- Sides and roof of a bench gel imager, 800 a year; wiped with water.
- x from the middle, y back from the front frame's face, z from the bench (mm).
- Outline, as on fascia and rear covers: 380 wide, top at z 700, shoulders R30.
- Joins base pan (z 18) and front frame (up to z 424). Above that the fascia leans back 15°, with 4.2 screws at x ±120, z 681.
- Rear covers lie on y 341.5: M3 at x ±180, z 140, 255, 285, 455, 625; x ±80, z 690.
- Handle openings: 88.6 long, 42.6 high, at y 180, z 451. Each carries 30 × 9.81 / 2 = 147 N.
- Right side: USB openings 18.4 × 9.4 at y 281, z 441 and 456; finger recess y 0–17, z 110–315.
- A rear fan needs air inlets at z 510–580.
- The camera, 68 wide, enters from behind, its top at z 689.

Sides and roof are one 1.5 mm DC01 sheet, laser-cut, bent, welded and powder-coated. A separate roof would put welds on the visible shoulders.

The shoulders are rolled to R30. All five flanges stop at least 30 mm short of them, so the roll meets plain sheet.

At the rear the roof has two 50 mm tabs with 110 mm between them. They hang down to z 682 and the camera passes at 689, so one continuous flange would block it.

The 18 mm side flanges and the tabs are holed for clinch nuts, because 1.5 mm of sheet gives an M3 screw only three threads. The fascia's 4.2 mm screws get 5.5 mm holes, which leave 0.65 mm all round for errors in the weldment.

Air enters through 160 staggered holes of 3.5 mm, 160 × 9.6 = 1540 mm² in all. Even half a handle opening's upper edge carries the lift at 147 / (42 × 1.5) = 2.3 MPa.

The model, in CadQuery:

```python
"""Shell."""

from math import radians, tan
import cadquery as cq

DOWN, FRONT, BACK = (0, 0, -1), (0, -1, 0), (0, 1, 0)
SIDES = (-1, 1)
T = 1.5
M = T / 2  # from a face to the middle of the sheet
BEND = 2 * T  # outside radius
M4_WIDE = 5.5
CLINCH_M3 = 4.2
HALF, REAR, BOTTOM, TOP, SHOULDER = 190, 341.5, 18, 700, 30
SLOPE, KNEE = 15, 424  # above the knee the front leans back
LEAN = tan(radians(SLOPE))
BROW = (TOP - KNEE) * LEAN  # front edge of the roof
FLANGE = 18
BROW_FLANGE = 28
ROOF_TAB = 80
RECESS_DEEP = 17
RECESS_Z = (110, 315)
RECESS_RAMP = 13
VENT_D, VENT_FIRST, VENT_PITCH, VENT_COUNT = 3.5, (137, 518), (9, 8), (10, 8)
HANDLE_Y = 180
HANDLE_Z = 446
HANDLE_CUT = (88.6, 42.6)
HANDLE_LIP = 10
USB_Y, USB_Z, USB_CUT = 281, (441, 456), (18.4, 9.4)
COVER_SEAM = 270

# screws in the brow and the back, as (x, z)
BROW_SCREWS = [(s * 120, TOP - 19) for s in SIDES]
UPPER_SCREWS = [(s * x, z) for s in SIDES for x, z in ((HALF - 10, COVER_SEAM + 15), (HALF - 10, 455), (HALF - 10, 625), (ROOF_TAB, TOP - 10))]
LOWER_SCREWS = [(s * x, z) for x, z in ((HALF - 10, COVER_SEAM - 15), (HALF - 10, 140)) for s in SIDES]


def edge_flange(body, corner, inward, turn, length, height):
    """Folds a flange on an edge of the shell, with a relief at each end; corner is the middle of the fold, outside."""
    normal = cq.Vector(*inward).cross(cq.Vector(*turn))
    seat = cq.Plane(origin=corner, xDir=inward, normal=normal)
    body = body.cut(cq.Workplane(seat).box(2 * BEND, 2 * BEND, length))
    for s in SIDES:
        relief = cq.Workplane(seat).workplane(offset=s * (length / 2 + M)).box(2 * (BEND + M), 2 * BEND, T)
        body = body.cut(relief)
    flange = (
        cq.Workplane(seat)
        .moveTo(2 * BEND, 0)
        .lineTo(BEND, 0)
        .tangentArcPoint((0, BEND), relative=False)
        .lineTo(0, height)
        .lineTo(T, height)
        .lineTo(T, BEND)
        .tangentArcPoint((BEND, T), relative=False)
        .lineTo(2 * BEND, T)
        .close()
        .extrude(length / 2, both=True)
    )
    return body.union(flange)


low, high = RECESS_Z
inside = (
    cq.Workplane("XY", origin=(0, 0, BOTTOM))
    .box(2 * (HALF - T), REAR, TOP - T - BOTTOM, centered=(True, False, False))
    .edges("|Y and >Z")
    .fillet(SHOULDER - T)
)
shell = (
    cq.Workplane("XY", origin=(0, 0, BOTTOM))
    .box(2 * HALF, REAR, TOP - BOTTOM, centered=(True, False, False))
    .edges("|Y and >Z")
    .fillet(SHOULDER)
    .cut(inside)
)

lean = (
    cq.Workplane("YZ")
    .polyline([(0, KNEE), (BROW, TOP - T), (BROW, TOP), (0, TOP)])
    .close()
    .extrude(HALF, both=True)
)
recess = (
    cq.Workplane("YZ", origin=(HALF, 0, 0))
    .polyline([(0, low), (T, low), (RECESS_DEEP, low + RECESS_RAMP), (RECESS_DEEP, high - RECESS_RAMP), (T, high), (0, high)])
    .close()
    .extrude(-T)
)
shell = shell.cut(lean).cut(recess)

side, roof = TOP - 2 * SHOULDER - BOTTOM, 2 * (HALF - 2 * SHOULDER)
for s in SIDES:  # the flanges end clear of the roll that forms the shoulders, and the camera passes between those of the roof
    shell = edge_flange(shell, (s * HALF, REAR, BOTTOM + side / 2), FRONT, (-s, 0, 0), side, FLANGE)
    shell = edge_flange(shell, (s * ROOF_TAB, REAR, TOP), FRONT, DOWN, 50, FLANGE)
shell = edge_flange(shell, (0, BROW, TOP), BACK, DOWN, roof, BROW_FLANGE)

vents = (
    cq.Workplane("YZ")
    .pushPoints([
        (VENT_FIRST[0] + (i + k % 2 / 2) * VENT_PITCH[0], VENT_FIRST[1] + k * VENT_PITCH[1])
        for i in range(VENT_COUNT[0])
        for k in range(VENT_COUNT[1])
    ])
    .circle(VENT_D / 2)
    .extrude(HALF, both=True)
)
handles = (
    cq.Workplane("YZ", origin=(0, HANDLE_Y, HANDLE_Z + HANDLE_LIP / 2))
    .rect(*HANDLE_CUT)
    .extrude(HALF, both=True)
    .edges("|X")
    .fillet(2)
)
ports = (
    cq.Workplane("YZ", origin=(HALF, 0, 0))
    .pushPoints([(USB_Y, z) for z in USB_Z])
    .rect(*USB_CUT)
    .extrude(-T)
    .edges("|X")
    .fillet(1)
)
brow_holes = (
    cq.Workplane("XZ", origin=(0, BROW + T, 0))
    .pushPoints(BROW_SCREWS)
    .circle(M4_WIDE / 2)
    .extrude(2 * T)
)
nut_holes = (  # M3 clinch nuts
    cq.Workplane("XZ", origin=(0, REAR + T, 0))
    .pushPoints(UPPER_SCREWS + LOWER_SCREWS)
    .circle(CLINCH_M3 / 2)
    .extrude(2 * T)
)

result = shell.cut(vents).cut(handles).cut(ports).cut(brow_holes).cut(nut_holes)
```
